- Hangs a hook's overload unit under a robot head.
- Datum: underside of the head's plate, z = 0, on the lifting axis. The unit's top face is at z = -26.
- Above: two M6 screws from the plate, 26 mm apart, entering 9 mm. Two 4 mm dowels, also 26 apart and square to the screws, stand 4 mm out.
- Below: unit of 92 mm diameter with six M4 threads, 10 deep, on a 76 circle at 30° and every 60°, with 0° on the line through the two M6 screws. Two 4 mm dowels on that circle, at 0° and 180°, stand 4 mm out.
- Loads: 255 N downward, and 54 N m about the axis when the arm pushes the hook sideways.
- The unit is joined to this part before both go to the plate.
- 2,000 are needed a year.

Torque decides this part, not weight. Two M6 only 26 mm apart hold about 2 x 6.7 kN x 0.15 x 13 mm = 26 N m by friction, and 54 are asked. So the dowels carry it: 54 / 0.026 = 2.1 kN each, or 130 MPa on 4 x 4 mm of aluminium, which 6061-T6 stands.

Each pair of dowels meets a 4.05 mm hole and a slot that points at it, 4.5 deep. Both dowels then resist turning, and an error in their distance does no harm.

The body is turned. A neck of 42 mm leaves 5 mm of metal outside the M6 threads. The flange is 92 mm like the unit below, and 8 thick. The 18 mm between plate and flange takes the heads of the M4 screws. A 2 mm radius joins neck and flange.

The model, in build123d:

```python
"""Hook hub."""

import math
from functools import cache
from build123d import *

LEAD_IN = 0.5
PITCH = {2.5: 0.45, 3: 0.5, 4: 0.7, 5: 0.8, 6: 1, 8: 1.25}
CLEARANCE = {2.5: 2.9, 3: 3.4, 4: 4.5, 5: 5.5, 6: 6.6, 8: 9}


def tan(angle):
    return math.tan(math.radians(angle))


DOWEL_DEPTH = 4.5
DOWEL_SEAT, DOWEL_FLOAT = 4.05, 1  # a pair of pressed-in dowels slips into a hole and a slot, which takes their distance's error each way
HUB_BOLT_SPAN = 26
HEAD_THREAD = 12
HUB_NECK_R, HUB_NECK, HUB_R, HUB_FLANGE = 21, 18, 46, 8
COMPLIANCE_BOLT_R = 38


def outline(*corners, plane=Plane.XZ):
    """A polygon, by default a half section for a revolve. A third number breaks that corner: a chamfer, or if negative a radius."""
    with BuildSketch(plane) as sketch:
        Polygon(*[corner[:2] for corner in corners], align=None)
        for u, v, size in (corner for corner in corners if len(corner) == 3):
            vertex = sketch.vertices().sort_by_distance((u, v, 0))[0]
            if size > 0:
                chamfer(vertex, size)
            else:
                fillet(vertex, -size)
    return sketch.sketch


def thread_depths(d, engaged):
    """How deep tap and drill go for a screw that enters so far."""
    return round(engaged + 1.5 * PITCH[d] + 0.1, 1), round(engaged + 3 * PITCH[d] + 0.2, 1)


@cache
def tapped_hole(d, engaged):
    """A blind tapped hole from z = 0 downward."""
    tap, drill = thread_depths(d, engaged)
    core = (d - PITCH[d]) / 2
    with BuildPart() as hole:
        revolve(outline((0, 0), (0, -drill - core * tan(20)), (core, -drill), (core, -tap), (d / 2, -tap), (d / 2, 0)))
    return hole.part


HUB_BOLTS, HUB_DOWELS = list(GridLocations(HUB_BOLT_SPAN, 0, 2, 1)), list(GridLocations(0, HUB_BOLT_SPAN, 1, 2))
FLANGE_BOLTS, FLANGE_DOWELS = list(PolarLocations(COMPLIANCE_BOLT_R, 6, 30)), list(PolarLocations(COMPLIANCE_BOLT_R, 2))


def dowel_slot(pair):
    """The centres of the second dowel's slot, which points at the first."""
    first, second = (spot.position for spot in pair)
    return [second + (second - first).normalized() * side * DOWEL_FLOAT for side in (-1, 1)]


def dowel_seats(pair):
    """The hole that locates and the slot that clocks, about the face that the dowels cross."""
    with BuildPart() as seats:
        with BuildSketch():
            with Locations(pair[0]):
                Circle(DOWEL_SEAT / 2)
            SlotCenterPoint(pair[1].position, dowel_slot(pair)[1], DOWEL_SEAT)
        extrude(amount=DOWEL_DEPTH, both=True)
    return seats.part


@cache
def make_hook_hub():
    bottom = -HUB_NECK - HUB_FLANGE
    with BuildPart() as hub:
        revolve(outline((0, 0), (0, bottom), (HUB_R, bottom, LEAD_IN), (HUB_R, -HUB_NECK, LEAD_IN), (HUB_NECK_R, -HUB_NECK, -2), (HUB_NECK_R, 0, LEAD_IN)))
        with Locations(*HUB_BOLTS):
            add(tapped_hole(6, HEAD_THREAD), mode=Mode.SUBTRACT)
        add([dowel_seats(HUB_DOWELS), Pos(0, 0, bottom) * dowel_seats(FLANGE_DOWELS)], mode=Mode.SUBTRACT)
        with Locations(*FLANGE_BOLTS):
            Hole(CLEARANCE[4] / 2)
    return hub.part


result = make_hook_hub()
```
